- A trim piece in a second colour for the back of a small quadcopter. It carries no load beyond a hand's grip.
- The back is part of a ball of 100 mm radius, its crown on the body's centre line (the datum; nose toward −y).
- The back will be recessed 0.4 mm to your outline plus 0.1 mm all round. The roof under the recess is 0.95 mm thick.
- Holes of 1.6 mm in the recess at (±10, −8) and (±10, 9.5).
- In front it leaves room for a tongue 8.8 mm wide, which ends in a half circle about (0, −4.9) and widens from y −10.4 to 16 mm at y −14.6.
- Behind, it leaves room for a raised button housing of 5.9 mm radius about (0, 12.3).
- A bevel cuts the back off 15.6 mm from the centre in x and 13.7 in y.
- 200,000 a year, fitted by hand.

The tongue and the button housing both cut into the middle of the back, so the panel becomes an H: two round-ended legs and a bridge 3.9 mm wide. It spans 26.8 mm and stands at least 0.7 mm clear of the housing and 1.6 mm clear of the tongue.

It is moulded in ABS, about 1.1 mm thick. Of this, 0.4 mm sinks into the recess, which hides the edge and locates the panel. The rest stands proud with a 0.45 mm rounded rim. Top and underside follow the ball, so it lies close everywhere.

Four pegs of 1.4 mm enter the 1.6 mm holes. The 0.1 mm a side lets all four go in at once, and glue fills it. The pegs reach 1.3 mm below the underside, through the 0.95 mm roof. There are no undercuts, so the mould needs no slide.

CAD program (CadQuery, mm):

```python
"""Top panel."""

import math
import cadquery as cq

BELLY, CROWN, DOME_R = 12.5, 26.6, 100
PANEL_X, PANEL_Y, PANEL_NOTCH_R, PANEL_NOTCH_Y, PANEL_RISE, PANEL_SINK = 13.4, 12.6, 6.6, 12.9, 0.7, 0.4
PANEL_PEGS = [(sx * 10, y) for sx in (1, -1) for y in (-8, 9.5)]
PEG_D, PEG_L = 1.4, 2.2
DISC_Y = -4.9


def dome_z(x, y, rise=0.0):
    return CROWN - DOME_R + math.sqrt((DOME_R + rise) ** 2 - x * x - y * y)


def dome(rise=0.0):
    """The ball whose cap is the body's back, grown by rise."""
    return (
        cq.Workplane("XY")
        .sphere(DOME_R + rise)
        .rotate((0, 0, 0), (0, 1, 0), 90)
        .translate((0, 0, CROWN - DOME_R))
    )


def pad(plan, rise, edge, bottom=BELLY):
    """A plan raised over the dome, with a rounded edge."""
    raised = plan.extrude(CROWN + 2 - bottom).intersect(dome(rise))
    return raised.faces("%SPHERE").edges().fillet(edge)


def panel_plan(bottom=BELLY):
    """Two round-ended legs and a bridge between the nose's tongue and the button's hump."""
    r = (PANEL_X - PANEL_NOTCH_R) / 2
    leg_x, leg_y = PANEL_X - r, PANEL_Y - r
    angle = math.atan2(PANEL_NOTCH_Y - leg_y, -leg_x)
    turn_x, turn_y = leg_x + r * math.cos(angle), leg_y + r * math.sin(angle)
    mid_x, mid_y = leg_x + r * math.cos(angle / 2), leg_y + r * math.sin(angle / 2)
    rear_y = PANEL_NOTCH_Y - math.hypot(turn_x, PANEL_NOTCH_Y - turn_y)
    return (
        cq.Workplane("XY", origin=(0, 0, bottom))
        .moveTo(-PANEL_NOTCH_R, DISC_Y)
        .threePointArc((0, DISC_Y + PANEL_NOTCH_R), (PANEL_NOTCH_R, DISC_Y))
        .lineTo(PANEL_NOTCH_R, -leg_y)
        .threePointArc((leg_x, -PANEL_Y), (PANEL_X, -leg_y))
        .lineTo(PANEL_X, leg_y)
        .threePointArc((mid_x, mid_y), (turn_x, turn_y))
        .threePointArc((0, rear_y), (-turn_x, turn_y))
        .threePointArc((-mid_x, mid_y), (-PANEL_X, leg_y))
        .lineTo(-PANEL_X, -leg_y)
        .threePointArc((-leg_x, -PANEL_Y), (-PANEL_NOTCH_R, -leg_y))
        .close()
    )


def make_top_panel():
    length = PEG_L - 0.4
    pegs = (
        cq.Workplane("XY")
        .pushPoints([(x, y, dome_z(x, y, 0.1) - length) for x, y in PANEL_PEGS])
        .cylinder(length, PEG_D / 2, centered=(True, True, False))
    )
    return pad(panel_plan(), PANEL_RISE, 0.45).cut(dome(0.02 - PANEL_SINK)).union(pegs)


result = make_top_panel()
```
